This is the last moving part of a robot's wrist: tools bolt to one end, and a bevel gear drives the other.

Measure along the tool axis from the wrist centre.

- Tool face at 100, to ISO 9409-1-50-4-M6: 63 mm outside, 31.5 mm recess, four M6 on a 50 circle and a 6 mm dowel hole on the same circle.
- Two taper roller bearings, 35 mm bore, at 35 to 49 and 63 to 77, with a spacer between their inner rings.
- Lip seal on 42 mm, at 81 to 86. The fixed housing ends at 86.
- Mitre gear: 17 mm bore with a 5 mm key, at 15 to 35. Its bore is 0.015 mm under the seat, and it is pressed on with retaining compound; this grip carries the twist, and the key backs it up.
- Self-locking nut M15 x 1, 5 mm thick, at 10 to 15.
- Peak loads: 65 N m of twist and 150 N m of bending.
- The tool axis needs a visible zero position. The housing's end face has a line for it, opposite the dowel hole at zero.

One lock nut should hold everything, so the shaft steps down from the tool end. The nut pushes the gear against the rear bearing, and the spacer passes the force to the front one, which rests on the 42 mm shoulder at 77. The gear's seat is cut 0.3 mm past the gear's back, so the nut clamps the rings and not a step. The seat's other edge, at 17.5, would scrape if it were sharp as the gear is pressed on, so it has a 0.5 mm chamfer.

The 42 mm seal track runs to 92. There the 8 mm disc begins, 6 mm clear of the housing. Its M6 and dowel holes go right through, and the recess is 6 mm deep.

The keyed 17 mm seat is the thinnest part in the torque's path. On the 14 mm left under the key, 65 N m makes 121 MPa of shear. The gear's teeth push with 3.1 kN at a radius of 21 mm, 12.5 mm from the end of the key's seat, and bend the same 14 mm with 144 MPa; with the shear that makes 254 MPa. Bending at the 35 mm bearing seat is 36 MPa. 42CrMo4, quenched and tempered, yields at 650 MPa or more and covers all of it.

It is turned in one piece from bar; the gear, bearing and seal diameters are ground. A short milled line on the rim marks zero.

The part in FreeCAD (millimetres):

```python
"""Tool flange."""

import math
import FreeCAD as App
import Part
from FreeCAD import Vector

FLANGE_DISTANCE = 100
LEAD_IN = 0.5
K5 = 0.003
KEYS = {9: (3, 1.8, 1.4), 10: (3, 1.8, 1.4), 12: (4, 2.5, 1.8), 17: (5, 3, 2.3), 19: (6, 3.5, 2.8), 22: (6, 3.5, 2.8)}  # DIN 6885 by shaft: width, depth in the shaft, depth in the hub
BEARINGS = {"6000": (10, 26, 8), "6001": (12, 28, 8), "6204": (20, 47, 14), "6205": (25, 52, 15), "6810": (50, 65, 7), "6828": (140, 175, 18),
            "6902": (15, 28, 7), "32907": (35, 55, 14), "NKIA5903": (17, 30, 18), "NKX12": (12, 21, 23)}
MARK = 1.587  # the width of a zero mark


def bolt_circle(pcd, count, first=0):
    angles = [math.radians(first + k * 360 / count) for k in range(count)]
    return [(pcd / 2 * math.cos(a), pcd / 2 * math.sin(a)) for a in angles]


def spun(profile, at=(0, 0)):
    """The (radius, height) profile revolved about a vertical axis."""
    points = [Vector(r, 0, h) for r, h in profile]
    face = Part.Face(Part.makePolygon(points + points[:1]))
    return face.revolve(Vector(0, 0, 0), Vector(0, 0, 1), 360).translated(Vector(*at, 0))


def slab(start, end, width, travel):
    """A round-ended slot between two centres, extruded along travel."""
    along = (end - start).normalize() * (width / 2)
    across = Vector(travel).normalize().cross(along)
    edges = [Part.Arc(start + across, start - along, start - across).toShape(),
             Part.LineSegment(start - across, end - across).toShape(),
             Part.Arc(end - across, end + along, end + across).toShape(),
             Part.LineSegment(end + across, start + across).toShape()]
    return Part.Face(Part.Wire(edges)).extrude(travel)


def zero_mark(start, end, top, depth=1.5):
    """One of the two lines that meet across a joint when it stands at zero."""
    return slab(Vector(*start, top - depth), Vector(*end, top - depth), MARK, Vector(0, 0, depth + 1))


def seat(d, top, floor, at=(0, 0)):
    """A bore with a lead-in."""
    r = d / 2
    return spun([(0, floor), (r, floor), (r, top - LEAD_IN), (r + LEAD_IN + 0.1, top + 0.1), (0, top + 0.1)], at)


def broken(profile, size=LEAD_IN):
    """A turned (radius, height) profile, listed anticlockwise, with its square outside corners chamfered, where both sides are longer than 2.1 chamfers."""
    out = []
    for a, b, c in zip(profile[-1:] + profile, profile, profile[1:] + profile[:1]):
        corner = Vector(*b)
        come, go = corner - Vector(*a), Vector(*c) - corner
        shortest = min(come.Length, go.Length)
        come.normalize()
        go.normalize()
        if b[0] > 0 and come.cross(go).z > 0.99 and shortest > 2.1 * size:
            out += [(p.x, p.y) for p in (corner - come * size, corner + go * size)]
        else:
            out.append(b)
    return out


def keyseat(shaft, middle, length):
    """The seat for a key in a shaft, toward +x."""
    width, depth, _ = KEYS[shaft]
    floor, reach = shaft / 2 - depth, (length - width) / 2
    return slab(Vector(floor, 0, middle - reach), Vector(floor, 0, middle + reach), width, Vector(shaft - floor, 0, 0))


J6_SEAL = (42, 55, 5)
MITRE_FRONT, MITRE_BACK = 15, 35
FLANGE_MITRE = (17, 41)
J6_BEARINGS = (MITRE_BACK, 63)
LOCK_NUT = (15, 1, 25, 5)  # self-locking, KM2 size: thread, pitch, across, thick
FLANGE_D, FLANGE_T, FLANGE_RECESS, FLANGE_PCD = 63, 8, 31.5, 50  # ISO 9409-1-50-4-M6

FLANGE_KEY = (FLANGE_MITRE[0], 26.5, 14)
CONE_R = BEARINGS["32907"][0] / 2 + K5
CONE_WIDTH = BEARINGS["32907"][2]
J6_BEARING_OUT = J6_BEARINGS[1] + CONE_WIDTH
FLANGE_BACK, FLANGE_END, FLANGE_SEAT = FLANGE_DISTANCE - FLANGE_T, MITRE_FRONT - LOCK_NUT[3], FLANGE_MITRE[0] / 2 + K5
FLANGE_SCREWS, FLANGE_DOWEL = bolt_circle(FLANGE_PCD, 4, 45), (0, FLANGE_PCD / 2)

# The step up to the gear's seat is too low for broken() to chamfer, so the profile has the gear's lead-in itself
flange = spun(broken([(0, FLANGE_END), (LOCK_NUT[0] / 2, FLANGE_END), (LOCK_NUT[0] / 2, MITRE_FRONT + 2.5),
                      (FLANGE_SEAT - LEAD_IN, MITRE_FRONT + 2.5), (FLANGE_SEAT, MITRE_FRONT + 2.5 + LEAD_IN),
                      (FLANGE_SEAT, MITRE_BACK + 0.3), (CONE_R, MITRE_BACK + 0.3), (CONE_R, J6_BEARING_OUT),
                      (J6_SEAL[0] / 2, J6_BEARING_OUT), (J6_SEAL[0] / 2, FLANGE_BACK),
                      (FLANGE_D / 2, FLANGE_BACK), (FLANGE_D / 2, FLANGE_DISTANCE), (0, FLANGE_DISTANCE)]))

flange = flange.cut(keyseat(*FLANGE_KEY))
flange = flange.cut(seat(FLANGE_RECESS, FLANGE_DISTANCE, FLANGE_DISTANCE - 6))
for x, y in FLANGE_SCREWS:
    flange = flange.cut(Part.makeCylinder(6 / 2, FLANGE_T + 1, Vector(x, y, FLANGE_BACK - 0.5)))
flange = flange.cut(seat(6, FLANGE_DISTANCE, FLANGE_BACK - 0.5, FLANGE_DOWEL))
flange = flange.cut(zero_mark((0, 3 - FLANGE_D / 2), (0, -1 - FLANGE_D / 2), FLANGE_DISTANCE, 3))

result = flange
Part.show(result)
```
